Two of these hang the batteries and the payload under the drone's body, one at each side; 100 a year.

Measure from the middle of the body's side face. The body has M4 threads 26 mm fore and aft and 12 mm above and below that point. Two cross bars, 10 mm in diameter with M4 threads in their ends, lie 100 mm fore and aft and 150 mm below it. Their ends are flush with the body's side.

From 22 mm below the datum upwards, the leg drives close in: stay within 45 mm fore and aft there. Lower down, the front leg drives' forks swing past outside the plates. 102 mm below the datum and 59 mm forward of it, their tips come in to 4.95 mm from the plane of the body's side.

Batteries of 5 kg and a payload of 6.5 kg hang on the bars. At a 3 g landing that is 340 N, half for each side. If the aircraft drifts sideways as it lands, they also push across with half that force. Mass matters on this aircraft.

All six fixing points lie in one plane, so a flat plate does the work: 6061-T6, 4 mm thick, laser-cut in one pass with its 4.5 mm holes.

The top is a neck 70 mm wide, which passes between the leg drives. Below it the plate spreads to 218 mm to reach the bars. Three windows turn the lower part into a truss with members about 10 mm wide, and a smaller window lies between the body screws.

Each bar end carries 340 / 4 = 85 N. Along the sloping inner member that is 85 / cos 34° = 103 N on 9.4 × 4 mm, about 3 MPa. A sideways drift bends the plates much harder. Each takes 340 / 2 / 2 = 85 N at the bars. The plate that is pushed away from the body bends about its lower body screws, 138 mm above the bars. There the window and the screw holes leave 70 - 36 - 2 × 4.5 = 25 mm of metal, and in 4 mm sheet that gives 85 × 138 / (25 × 4² / 6) = 176 MPa, against a yield of 240 MPa. In 3 mm sheet it would be 313 MPa. Strength therefore allows 4 mm, but not 3 mm.

The leg drives rule out 5 mm. The outer face of such a plate would stand 5 mm out from the body, and the front forks swing in to 4.95 mm, so they would scrape the sloping inner member. The 4 mm plate leaves them about 1 mm of room and weighs a fifth less.

CAD program (build123d, mm):

```python
"""Cage side. Heights are from the ground: the brief's datum is at (0, 661, 0), on the face that lies against the body."""

from build123d import *

CLEAR = {2: 2.4, 2.5: 2.9, 3: 3.4, 4: 4.5, 5: 5.5}  # ISO 273 medium
ARM_Z = 661  # height of the brief's datum
BODY_H = 44
SIDE_T, SIDE_SCREW_GRID = 4, (52, 24)  # the front forks swing in to 4.95 from the body's side
CAGE_Y = 100
CROSS_BAR_Z = 511
DOWN = (Align.CENTER, Align.CENTER, Align.MAX)


def drilled(d, depth):
    """A hole down from each current location."""
    Cylinder(d / 2, depth, align=DOWN, mode=Mode.SUBTRACT)


def grid(pitch):
    return [(i * pitch[0] / 2, j * pitch[1] / 2) for i in (-1, 1) for j in (-1, 1)]


def outline(corners):
    """A face through corners (x, y, radius), counterclockwise."""
    with BuildSketch(mode=Mode.PRIVATE) as sketch:
        Polygon(*[c[:2] for c in corners], align=None)
        for radius in sorted({c[2] for c in corners} - {0}):
            spots = [Vector(c[:2]) for c in corners if c[2] == radius]
            fillet([v for v in sketch.vertices() if any((Vector(v) - s).length < 1e-4 for s in spots)], radius)
    return sketch.face()


top, bottom = ARM_Z + BODY_H / 2 - 3, CROSS_BAR_Z - 8
with BuildPart() as side:  # x fore and aft, y up
    extrude(outline([(-CAGE_Y - 9, bottom, 8), (CAGE_Y + 9, bottom, 8), (CAGE_Y + 9, 558, 20), (35, 634, 20), (35, top, 5), (-35, top, 5), (-35, 634, 20), (-CAGE_Y - 9, 558, 20)]), SIDE_T, dir=(0, 0, 1))
    for s in (-1, 1):
        extrude(outline([(s * 86, 518, 5), (s * 99, 554, 8), (s * 22, 633, 4), (s * 12, 628, 4)][::s]), SIDE_T, dir=(0, 0, 1), mode=Mode.SUBTRACT)
    extrude(outline([(-78, 513, 4), (78, 513, 4), (0, 629, 5)]), SIDE_T, dir=(0, 0, 1), mode=Mode.SUBTRACT)
    with BuildSketch():
        with Locations((0, ARM_Z - 4)):
            RectangleRounded(36, 32, 6)
    extrude(amount=SIDE_T, mode=Mode.SUBTRACT)
    with Locations([(x, ARM_Z + z, SIDE_T) for x, z in grid(SIDE_SCREW_GRID)] + [(s * CAGE_Y, CROSS_BAR_Z, SIDE_T) for s in (-1, 1)]):
        drilled(CLEAR[4], SIDE_T)

result = side.part
```
